We need a lifting point for the alternator, used when it is hoisted to be coupled to its engine. Two are fitted to each machine, 600 a year.

The alternator weighs 1,650 kg. Its frame is a steel cylinder of 706 mm outside diameter with an 8 mm wall. The lifting points sit 50° to either side of the top, both centred 420 mm from the engine flange. A terminal box begins 430 mm from that flange; its sides stand 220 mm from the vertical centre plane.

A two-leg sling pulls on them, each leg up to 10° from vertical and leaning inward, through shackles with 32 mm pins. Another support steadies the machine lengthwise. Afterwards the part stays on the machine under a canopy.

Each leg carries 1,650 x 9.81 / 2 / cos 10° = 8.2 kN. At 50° round the frame the pull lies 60° off the radius, so it mainly drags the lug round the frame. That sets which way the plate stands, and on what.

I cut the lug from 20 mm S235, which welds readily to the frame. The hole centre is 42 mm above the foot. The plate stands across the shaft, so the pin lies along the shaft and the shackle turns toward the pull.

A plate along the shaft could keep a flat foot, but its shackle couldn't turn toward the pull: the sling would bear on the side of its bow, and the pull's line would cross the plate about 100 mm above the foot. The foot would then see about 7.1 kN x 100 mm = 710 N m. The foot is 110 mm long and 20 mm thick: 710,000 / 7,333 = 97 MPa, which the plate would bear. The frame's 8 mm wall would not: with half the moment to either side of the foot, it would bend at about 355,000 / (110 x 8² / 6) = 303 MPa, and S235 yields at 235 MPa.

Across the shaft, the plate takes the pull in its own plane, at the hole. Its foot sees 7.1 kN x 42 mm = 298 N m on edge: 298,000 / 40,333 = 7 MPa. Most of the 20 mm is in hand for a sling that strays along the shaft.

The lug stands on a 10 mm pad, so the frame's wall sees 7.1 kN x 52 mm = 369 N m. With half of that to either side of a pad 150 mm long, the wall bends at about 185,000 / (150 x 8² / 6) = 116 MPa, half its yield. The other half is in hand for the straight part of the pull, 4.1 kN, and for jerks of the hoist. A pad 100 mm long would leave the wall at 173 MPa, too near yield for that.

I ask the frame's designer to set both lugs across the shaft, each in the middle of such a pad: S235, rolled to the frame, 120 mm round it and 150 mm along it. The pad ends about 8 mm short of the terminal box's side, so it must be welded on before the box. Until the frame has its pads and the lugs stand across the shaft on them, they are not safe to lift by. The lug's foot is cut hollow to the pad's outer radius, 353 + 10 = 363 mm.

The 36 mm hole passes the 32 mm pin and leaves 20 mm of metal above it. The sides taper from 110 to 60 mm, because the bending falls toward the hole. The top corners are rounded at 25 mm so the shackle can swing over them. A laser cuts the whole outline; there is nothing to bend or machine.

The model, in build123d:

```python
"""Frame lug."""

from build123d import *

X, Y, Z = Vector(1, 0, 0), Vector(0, 1, 0), Vector(0, 0, 1)
CUT = Mode.SUBTRACT
PAD_R = 363  # outside of the frame's 10 mm pad


def size(span):
    return span[1] - span[0]


def about(width, centre=0):
    return centre - width / 2, centre + width / 2


def across(way, level):
    """The sketch plane square to X (y, z), Y (x, z) or Z (x, y)."""
    return Plane.YZ.offset(level) if way == X else Plane.XZ.offset(-level) if way == Y else Plane.XY.offset(level)


def prism(points, way, span, r=0, mode=Mode.ADD):
    with BuildSketch(across(way, min(span))) as outline:
        Polygon(*points, align=None)
        if r:
            fillet(outline.vertices(), r)
    extrude(outline.sketch, abs(size(span)), dir=way, mode=mode)


def rods(points, way, d, length, mode=Mode.ADD):
    with Locations(*[Plane(p, z_dir=way) for p in points]):
        Cylinder(d / 2, length, align=(Align.CENTER, Align.CENTER, Align.MIN), mode=mode)


def drill(points, way, d, depth):
    rods(points, way, d, depth, CUT)


with BuildPart() as lug:
    prism([(-55, -5), (55, -5), (30, 80), (-30, 80)], Z, about(20))  # stands across the shaft, which runs along z
    fillet(lug.edges().filter_by(Axis.Z).group_by(Axis.Y)[-1], 25)
    drill([(0, 42, -10)], Z, 36, 20)
    drill([(0, -PAD_R, -10)], Z, 2 * PAD_R, 20)  # hollow foot, to sit on the pad

result = lug.part
```
